Staff set a desk robot by a wide rocker and two round keys in its belly. Design what they press. The axis of the torso is x = y = 0, the front is -y, and heights are from the soles.

The belly is 2 mm thick with 76 mm outer radius at z = 66. Its outside is an egg, in profile a half ellipse that reaches 122 mm above that height and another that reaches 58 mm below it. Its openings, all centred at z = 68.5, are an oval of 44.4 x 21.4 mm at x = 0 and two circles of 13.4 mm at x = ±30.5. Behind are four tactile switches at x = ±30.5 and ±16, their tops at y = -59.1. They click after 0.25 mm; the rocker works the inner two, one at a time. Two posts for 2.6 mm screws end at y = -64, at x = ±15, z = 88.

Keys must not rattle or stick. Presses reach 5 N. We build 5,000 robots a year, and assembly is by hand.

Three loose keys would mean three pieces to place and springs to lose. One ABS moulding does it: a 2 mm bar screwed to the posts, with three spring arms that each carry a cap.

The arms are 3 mm wide and 1.2 thick. A cap moves 0.5 mm in all: 0.25 of play, then 0.25 to click. The shortest arm has 6.3 mm free. It takes about 0.4 N for that, and bends at 0.4 x 16.5 / 0.72 = 9 MPa, which ABS bears for long. The rocker's single arm also twists, so either end finds its own switch.

The caps follow the belly's curve and stand 0.3 mm proud, with a gap of about 0.7 mm at the face. They are hollow, with 1.3 mm walls, against sink marks. Stems of 2.8 mm end at y = -59.35, in front of the switches. As drawn the stems are solid and about 3 mm thick where they meet the 1.3 mm faces, so each will leave a sink mark in front. Before the mould is cut, make each stem a cross of two ribs, 2.8 mm across and 0.8 mm thick at the root.

The model, in build123d:

```python
"""Key pad."""

import functools
import math
from build123d import *

WALL = 2
RIB_DRAFT = 0.6
RIB = 1.3  # wall of the hollow caps
CLEAR = 2.9
TORSO_R, TORSO_Z, TORSO_UP, TORSO_DOWN = 76, 66, 122, 58
KEY_Z = 68.5
ROCKER = (43, 20)
ROUND_KEY = 12
ROUND_KEY_X = 30.5
KEY_STEMS, KEY_STEM, KEY_PLAY = (-ROUND_KEY_X, -16, 16, ROUND_KEY_X), 2.8, 0.25
KEY_WEB_Y, KEY_BAR_Z, KEY_SCREW_X = -62, 88, 15
KEY_BOARD_Y = -54
KEY_SWITCH_H = 5.1


def tan(angle):
    return math.tan(math.radians(angle))


def polar(r, angle):
    return r * math.cos(math.radians(angle)), r * math.sin(math.radians(angle))


def facing(side, y=0):
    """An upright plane at y that looks to the front (side -1) or the back (side 1); its second axis is z."""
    return Plane((0, y, 0), x_dir=(-side, 0, 0), z_dir=(0, side, 0))


def peg(root, tip, d, draft=RIB_DRAFT):
    """A round post or core pin, d across at its tip."""
    way = Vector(tip) - Vector(root)
    plane = Plane(root, z_dir=way)
    return Solid.make_cone(d / 2 + way.length * tan(draft), d / 2, way.length, plane) if draft else Solid.make_cylinder(d / 2, way.length, plane)


@functools.cache
def egg(inset=0, side=-1):
    rows = [polar(1, a) for a in (-90, -72, -54, -36, -18, 0, 11, 22, 33, 45, 60, 75, 90)]
    with BuildPart() as body:
        with BuildSketch(Plane((0, 0, TORSO_Z), x_dir=(0, -side, 0), z_dir=(-side, 0, 0))):
            with BuildLine():
                flank = Spline(*[((TORSO_R - inset) * r, ((TORSO_UP if h > 0 else TORSO_DOWN) - inset) * h) for r, h in rows], tangents=[(1, 0), (-1, 0)])
                Line(flank @ 0, flank @ 1)
            make_face()
        revolve(axis=Axis.Z)
    return body.part


def key_caps(inset=0, back=KEY_WEB_Y):
    """The rocker and the two round keys, standing 0.3 proud of the belly."""
    with BuildPart() as caps:
        with BuildSketch(facing(-1, back)):
            with Locations((0, KEY_Z)):
                SlotOverall(ROCKER[0] + 0.3 - 2 * inset, ROCKER[1] + 0.3 - 2 * inset)
                with GridLocations(2 * ROUND_KEY_X, 0, 2, 1):
                    Circle(ROUND_KEY / 2 + 0.15 - inset)
        extrude(amount=18, taper=RIB_DRAFT)
        add(egg(inset - 0.3), mode=Mode.INTERSECT)
    return caps.part


with BuildPart() as part:
    add(key_caps())
    with BuildSketch(facing(-1, KEY_WEB_Y)):  # bar
        with Locations((0, KEY_BAR_Z)):
            SlotOverall(2 * ROUND_KEY_X + 1, 6)
            with GridLocations(2 * KEY_SCREW_X, 0, 2, 1):
                Circle(CLEAR / 2, mode=Mode.SUBTRACT)
    extrude(amount=WALL)
    with BuildSketch(facing(-1, KEY_WEB_Y)):  # spring arms
        with Locations(*[(x, KEY_BAR_Z - 2) for x in (2.5 - ROUND_KEY_X, 0, ROUND_KEY_X - 2.5)]):
            Rectangle(3, KEY_BAR_Z - KEY_Z - 4, align=(Align.CENTER, Align.MAX))
    extrude(amount=1.2)
    add(key_caps(RIB, KEY_WEB_Y + 0.5), mode=Mode.SUBTRACT)
    for x in KEY_STEMS:
        add(peg((x, -TORSO_R, KEY_Z), (x, KEY_BOARD_Y - KEY_SWITCH_H - KEY_PLAY, KEY_Z), KEY_STEM) & egg(0.2))

result = part.part
```
